This plate sits on top of a machine's head, over a slip ring. It keeps the slip ring's case from turning and carries the rain cap. Origin on the axis, z = 0 at the plate's underside.

- It rests on four 30 mm posts, 185 mm out, at −25, 50, 130 and 205°, each with an M10 thread in its end.
- The slip ring's case ends 5 mm below. Its round brush housing, 80 mm across, rises through the plate and must not touch it.
- Four sleeves from the case pass through bought rubber grommets on a 160 mm circle, the first at 0°. The grommets suit 22 mm holes in a 20 mm panel.
- The cap, 426 mm inside, slips over the rim. It has M6 screws at 0, 90, 180 and 270°, at z = 10.
- Load: the slip ring's drag, and handling.
- Splash water. One a year.

The load is small and the plate sits at the very top, so I take aluminium 6061-T6. It is light to lift off for service and threads well.

The grommets call for 20 mm of thickness, and that also gives room for the cap's screws. Their M6 threads run radially into the rim at half height, 14 mm deep, with 7 mm of metal above and below. So the cap needs no ring or brackets of its own.

The disc is 425 mm across, 0.5 mm clear of the cap all round. In the middle a 90 mm hole leaves 5 mm round the brush housing. Four 11 mm holes take the post screws. The post angles keep them away from the four threads in the rim.

The outline is laser cut and its edges are broken by 0.5 mm. The holes are then drilled and the rim is tapped.

The part in CadQuery (millimetres):

```python
"""Lantern plate."""

import math
import cadquery as cq

EDGE_BREAK = 0.5  # at 45 degrees, on the cut edges of plates and sheets that a hand meets
LANTERN_D = 425
LANTERN_T = 20
LANTERN_R = 185
LANTERN_ANGLES, LANTERN_HOLE = (-25, 50, 130, 205), 90
CAP_SCREW_ANGLES = (0, 90, 180, 270)
SLIP_PCD = 160
SLIP_GROMMET = 22
G14, G12, G34 = 13.157, 20.955, 26.441  # ISO 228 pipe threads G1/4, G1/2 and G3/4
CAP_THREAD = 14
PITCH = {3: 0.5, 4: 0.7, 5: 0.8, 6: 1, 8: 1.25, 10: 1.5, 12: 1.75, 16: 2, 18: 1, 20: 2.5, G14: 1.337, G12: 1.814, G34: 1.814}
CLEAR = {3: 3.4, 4: 4.5, 5: 5.5, 6: 6.6, 8: 9, 10: 11, 12: 13.5, 16: 17.5, 20: 22}


def polar(radius, angle):
    return radius * math.cos(math.radians(angle)), radius * math.sin(math.radians(angle))


def core_drill(d):
    return round((d - PITCH[d]) * 10 + 0.01) / 10


def tapped_rim_hole(d, depth):
    """A blind tapped hole with its drill point, along x, inward from the rim."""
    rim = LANTERN_D / 2
    core = core_drill(d)
    core_end = rim - depth - 3 * PITCH[d]
    return (
        cq.Workplane("XY")
        .polyline([
            (rim + 1, 0),
            (rim + 1, d / 2),
            (rim - depth, d / 2),
            (rim - depth, core / 2),
            (core_end, core / 2),
            (core_end - 0.3 * core, 0),
        ])
        .close()
        .revolve(360, (0, 0, 0), (1, 0, 0))
        .translate((0, 0, LANTERN_T / 2))
    )


LANTERN_POSTS = [polar(LANTERN_R, a) for a in LANTERN_ANGLES]

plate = (
    cq.Workplane("XY")
    .circle(LANTERN_D / 2)
    .extrude(LANTERN_T)
    .faces("|Z")
    .edges()
    .chamfer(EDGE_BREAK)
    .faces(">Z")
    .workplane(origin=(0, 0, LANTERN_T))
    .hole(LANTERN_HOLE)
    .pushPoints(LANTERN_POSTS)
    .hole(CLEAR[10])
    .polarArray(SLIP_PCD / 2, 0, 360, 4)
    .hole(SLIP_GROMMET)
)

cap_screw_hole = tapped_rim_hole(6, CAP_THREAD)
for angle in CAP_SCREW_ANGLES:
    plate = plate.cut(cap_screw_hole.rotate((0, 0, 0), (0, 0, 1), angle))

result = plate
```
